On a tractor's steering column, a lever hub slides over the top of a vertical pin. Something must keep hub and pin together when the machine is jacked up and the wheel hangs on the pin. The rear axle's pivot pin needs the same.

- The pin is 65 mm thick, with an M16 thread in its end. The hub is 100 across, and its top is flush with the pin's end.
- Two loose keys, 18 wide, lie in slots of the hub that reach 36.8 mm from the axis. They must not climb out.
- The hanging leg and wheel pull with 1.5 kN, 4.5 in a jolt.
- A bolt head with a sensor magnet needs 14 mm above this part. A bracket is 24.7 above the pin's end, and the magnet must not touch it.
- At the axle the part bears on a plate with a 65 mm hole.
- Outdoors. 125 a year.

A thick washer does all of it, and one size serves both pins. I turn it from S355 bar and zinc-plate it.

The keys decide the diameter. Their slots reach 36.8 from the axis, so a disc of 85 covers them and still bears on 5.2 mm of hub beyond. On the axle's pin it overlaps the 65 mm hole by 10 mm all round.

Height decides the thickness. Of the 24.7 mm, the magnet takes 14. A disc of 8 leaves 2.7 mm of air.

Strength isn't critical: the bolt clamps the disc on the pin's end, so the hub's load only bends the rim beyond it. 4.5 kN on a lever of about 5 mm, spread over the pin's 204 mm circumference, gives some 10 MPa.

The bore is 17.5, clearance for the M16 bolt. All edges are broken by 0.5.

CAD program (build123d, mm):

```python
"""End cap."""

from build123d import *

CLEAR = {3: 3.4, 4: 4.5, 5: 5.5, 6: 6.6, 8: 9, 10: 11, 12: 13.5, 16: 17.5}
CAP_D = 85
CAP_T = 8
HERE = Location()


def outline(corners, plane=Plane.XY):
    """A sketch through corners (u, v) or (u, v, radius)."""
    with BuildSketch(plane) as sketch:
        Polygon(*[c[:2] for c in corners], align=None)
        for u, v, radius in (c for c in corners if len(c) > 2):
            fillet(sketch.vertices().sort_by_distance((u, v, 0))[0], radius)
    return sketch.sketch


def turn(profile, place=HERE, mode=Mode.ADD):
    """Revolves corners (radius, height) about the z of a place."""
    revolve(outline(profile, Plane(place * Rot(X=90))), Axis(place.position, Plane(place).z_dir), mode=mode)


def sleeve(outer, bore, length, edge=1, start=0):
    """The profile of a plain ring with lead-ins."""
    o, i, a, b = outer / 2, bore / 2, start, start + length
    return [(i + edge, a), (o - edge, a), (o, a + edge), (o, b - edge), (o - edge, b), (i + edge, b), (i, b - edge), (i, a + edge)]


with BuildPart() as p:
    turn(sleeve(CAP_D, CLEAR[16], CAP_T, 0.5))

result = p.part
```
